This bracket hangs from a robot's steering shaft and carries one sprung wheel. Datum: steering axis at the bracket's top face; u along the wheel, v toward the robot's middle, depths downward.
- Shaft flange above: 60 mm, with a 24 mm pilot, six M6 threads on a 46 mm circle (first at 30 degrees from u) and a 6 mm dowel at (23, 0).
- Tyre: 160 x 56 mm, centred 124 mm down; it rises 19 mm.
- Two upright 5 mm steel cheeks, at v = 35–40 and 68–73, carry the suspension and are welded on. Their 16 mm top tabs are centred at u = −13.5 and 33 (outer), −25 and 33 (inner). Their rear edges, at u = −59, run down to 101 mm and need tying together; an 8 mm tab ends each.
- Loads: 461 N upward at the tyre with 380 N sideways at the floor, 204 mm down.
- Nothing beyond 97 mm from the axis.
- 200 a year.

The bracket joins a flange above the tyre to two cheeks beside it. One 5 mm S355 sheet, cut and bent once, gives both the top plate and a rear leg that ties the cheeks together. It welds well and is coated afterwards.

The top plate is 112 mm long. Between screws and cheeks the loads give (380 x 204 + 461 x 35)/(112 x 5²/6) = 200 MPa, below the 355 MPa yield.

The leg keeps its full width only for the first 44 mm down. There the risen tyre still clears it by about 4 mm. Further down the tyre would strike it, so it narrows to the 32 mm behind the cheeks.

Slots take the cheeks' tabs with 0.2 mm of play, so the sheet itself sets their places. The sheet's edges lap the cheeks by 2 mm, leaving an open corner for the weld. A cut-off outer corner, the pilot hole and a reamed dowel hole complete the plate.

The part in FreeCAD (millimetres):

```python
"""Right yoke. The origin is on the steering axis, on its top face; x is u and y is v."""

import math
import FreeCAD as App
import Part
from FreeCAD import Vector


def sin(degrees):
    return math.sin(math.radians(degrees))


def cos(degrees):
    return math.cos(math.radians(degrees))


def ring(radius, count, start=0):
    return [(radius * cos(start + 360 * k / count), radius * sin(start + 360 * k / count)) for k in range(count)]


CLEAR = {3: 3.4, 4: 4.5, 5: 5.5, 6: 6.6, 8: 9}  # ISO 273 medium
SLIP = 0.03
YOKE_Z = 204
SHAFT_PILOT = 24
YOKE_CIRCLE, YOKE_DOWEL = 23, (6, 12)  # radius of the screws' and dowel's circle; the dowel's diameter and length: it sets the yoke's angle on the shaft
YOKE_SCREWS = ring(YOKE_CIRCLE, 6, 30)
YOKE_T, YOKE_BEND, YOKE_BACK, YOKE_NOSE, YOKE_OUT, YOKE_BROW, YOKE_FOOT = 5, 8, -64, 48, -32, 160, 103
SHOCK_V = 52.5
FORK_STACK = 25
SLIDER_T = 2
FORK_SLACK = 1
FORK_GAP = FORK_STACK + SLIDER_T + FORK_SLACK
WEB_VS = [SHOCK_V - (FORK_STACK + YOKE_T) / 2 + k * (FORK_GAP + YOKE_T) for k in (0, 1)]
TAB_L = 16
TAB_PLAY = 0.2
TAB_U = 33
WEB_LAP = 2
FORK_OUT, FORK_IN = WEB_VS[0] - YOKE_T / 2, WEB_VS[1] + YOKE_T / 2
YOKE_IN = FORK_IN - YOKE_T + WEB_LAP
LEAD_HOLES = [(-13.5, 189, 16), (-25, 186, 18)]  # holes for the wheel's cable in the two webs, the brief's cheeks: u, height over the floor, diameter; only u is used here, as the place of a tab above each hole


def folded(middle, thickness, inside):
    """The section of a sheet with one square bend along its middle line, with this inside radius."""
    start, corner, end = middle
    a, b = (start - corner).normalize(), (end - corner).normalize()
    half, outside = thickness / 2, inside + thickness
    centre = corner + (a + b) * (inside + half)
    diagonal = (a + b).normalize()
    outer = Part.Arc(centre - b * outside, centre - diagonal * outside, centre - a * outside)
    inner = Part.Arc(centre - a * inside, centre - diagonal * inside, centre - b * inside)
    return Part.Face(Part.Wire([
        Part.makeLine(start - b * half, centre - b * outside),
        outer.toShape(),
        Part.makeLine(centre - a * outside, end - a * half),
        Part.makeLine(end - a * half, end + a * half),
        Part.makeLine(end + a * half, centre - a * inside),
        inner.toShape(),
        Part.makeLine(centre - b * inside, start + b * half),
        Part.makeLine(start + b * half, start - b * half),
    ]))


def holes(shape, places, diameter):
    return shape.cut([Part.makeCylinder(diameter / 2, YOKE_T + 2, Vector(x, y, -YOKE_T - 1)) for x, y in places])


DOWN = Vector(0, 0, -1)
INBOARD = Vector(0, 1, 0)

half, outer_web = YOKE_T / 2, FORK_OUT + YOKE_T - WEB_LAP
middle = [
    Vector(YOKE_NOSE, YOKE_OUT, -half),
    Vector(YOKE_BACK + half, YOKE_OUT, -half),
    Vector(YOKE_BACK + half, YOKE_OUT, YOKE_FOOT - YOKE_Z),
]
yoke = folded(middle, YOKE_T, YOKE_BEND).extrude(INBOARD * (YOKE_IN - YOKE_OUT))

# room for the tyre
brow = YOKE_BROW - YOKE_Z
width = YOKE_IN - YOKE_OUT
room = Part.makeBox(-YOKE_BACK, width, YOKE_BROW, Vector(YOKE_BACK, outer_web - width, brow - YOKE_BROW))
corner = Vector(YOKE_BACK / 2, outer_web, brow)
room = room.makeFillet(6, [e for e in room.Edges if e.CenterOfMass.distanceToPoint(corner) < 0.1])
yoke = yoke.cut(room)

nose = Part.Face(Part.makePolygon([
    Vector(YOKE_NOSE - 30, YOKE_OUT, 0),
    Vector(YOKE_NOSE, YOKE_OUT, 0),
    Vector(YOKE_NOSE, YOKE_OUT + 44, 0),
    Vector(YOKE_NOSE - 30, YOKE_OUT, 0),
]))
yoke = yoke.cut(nose.extrude(DOWN * YOKE_T)).removeSplitter()

corner = Vector(YOKE_BACK + half, YOKE_OUT, brow)
yoke = yoke.makeFillet(6, [e for e in yoke.Edges if e.CenterOfMass.distanceToPoint(corner) < 0.1])

slot_l, slot_t = TAB_L + TAB_PLAY, YOKE_T + TAB_PLAY
for v, (lead_u, *_) in zip(WEB_VS, LEAD_HOLES):  # for the webs' tabs
    for u, z in ((lead_u, 0), (TAB_U, 0), (YOKE_BACK, YOKE_FOOT - YOKE_Z)):
        yoke = yoke.cut(Part.makeBox(slot_l, slot_t, slot_l, Vector(u - slot_l / 2, v - slot_t / 2, z - slot_l / 2)))

yoke = holes(yoke, [(0, 0)], SHAFT_PILOT + 0.2)
yoke = holes(yoke, YOKE_SCREWS, CLEAR[6])
yoke = holes(yoke, [(YOKE_CIRCLE, 0)], YOKE_DOWEL[0] + SLIP)

result = yoke.removeSplitter()
Part.show(result)
```
